A robot's carriage rides on two rails. The left rail is the reference: its three guide blocks must be held in one straight line under the deck. Your part lies between them and the deck.

From its middle: block centres at -540, 0 and 540 mm. Each block is 86 mm wide and 100 mm long, with four M10 threads on 60 x 60 mm and a grease port in the centre of its top. The gap from block top to deck is 30 mm. The screws come down through the deck. Grease arrives from the carriage's inner side, by 4 mm hoses with M6 fittings.

When the arm swings hard, an end block is pushed sideways with up to 4.5 kN. The deck is a welded structure, 1,230 mm long. Quantity: 150 a year.

Three blocks in line need a straight edge to be pushed against, and welding would spoil any edge cut before it. So the bar is sawn from S235 flat, 100 x 1,200 mm, and welded to the deck with 5 mm to spare. Seat and edge are then milled in one go.

The milling takes the underside down to the 30 mm needed, all but a ridge 7 mm wide and 5 mm deep along the outer side. The blocks are pushed against it while their screws are tightened. A push of 4.5 kN over one block's 100 mm shears the ridge with only 4,500 / (7 x 100) = 6.4 MPa. A push the other way, off the ridge, is held by the friction under the block's four screws: tightened to 25 kN each, at a coefficient of 0.1, they hold 4 x 25 x 0.1 = 10 kN.

Twelve 11 mm holes let the M10 screws through.

The bar also carries the grease, which saves pipes beside the blocks. At each block an M6 thread in the inner face opens into a 5 mm channel to the middle, and a 3 mm hole leads down to the port.

The model, in FreeCAD:

```python
"""Datum runner."""

import FreeCAD as App
import Part
from FreeCAD import Vector

X, Y, Z = Vector(1, 0, 0), Vector(0, 1, 0), Vector(0, 0, 1)
CLEAR = {3: 3.4, 4: 4.5, 5: 5.5, 6: 6.6, 8: 9, 10: 11, 12: 13.5, 16: 17.5, 20: 22}  # ISO 273
WELD_STOCK = 5


def grid(xs, ys, zs):
    return [Vector(x, y, z) for x in xs for y in ys for z in zs]


def row(count, pitch):
    return [(k - (count - 1) / 2) * pitch for k in range(count)]


def drill(points, way, d, depth):
    """Cylinders that go in from the points, against way."""
    return [Part.makeCylinder(d / 2, depth, p, way * -1) for p in points]


DECK_Z = 375
BEAM_TOP = 225
PAD_THICK = 20
PAD_TOP = BEAM_TOP + PAD_THICK
BLOCK_WIDTH = 86
BLOCK_HEIGHT = 70
BLOCK_TAPS, BLOCK_TAP_D = grid(row(2, 60), row(2, 60), [BLOCK_HEIGHT]), 10  # tall size 45 block, ISO 12090-1
BLOCK_SHOULDER = -BLOCK_WIDTH / 2
DECK = (980, 1230, 30)
RUNNER, BLOCK_YS = (100, 1200, DECK_Z - DECK[2] - BLOCK_HEIGHT - PAD_TOP), row(3, 540)
RUNNER_HOLES = drill([Vector(p.x, p.y + y, RUNNER[2]) for y in BLOCK_YS for p in BLOCK_TAPS], Z, CLEAR[BLOCK_TAP_D], RUNNER[2])
BLOCK_PORT = (3, 8)


def grease_ways(side):
    """In the runner on this side: from a fitting on its inner face to the middle, and down into each block's top port."""
    inlets = grid([-side * RUNNER[0] / 2], BLOCK_YS, [RUNNER[2] / 2])
    way = X * -side
    return (
        drill(inlets, way, 6, 8)
        + drill(inlets, way, 5, RUNNER[0] / 2 + 4)
        + drill(grid([0], BLOCK_YS, [0]), Z * -1, BLOCK_PORT[0], RUNNER[2] / 2)
    )


def shouldered(size, shoulder, holes, way=Z):
    """A flat bar whose face toward way is milled down, all but a shoulder on its left."""
    width, length, thick = size
    corner = Vector(-width / 2, -length / 2, 0)
    bar = Part.makeBox(width, length, thick, corner)
    step = Part.makeBox(shoulder + width / 2, length, WELD_STOCK, corner + Z * (thick if way == Z else -WELD_STOCK))
    return bar.fuse(step).removeSplitter().cut(holes)


result = shouldered(RUNNER, BLOCK_SHOULDER, RUNNER_HOLES + grease_ways(-1), way=Z * -1)
Part.show(result)
```
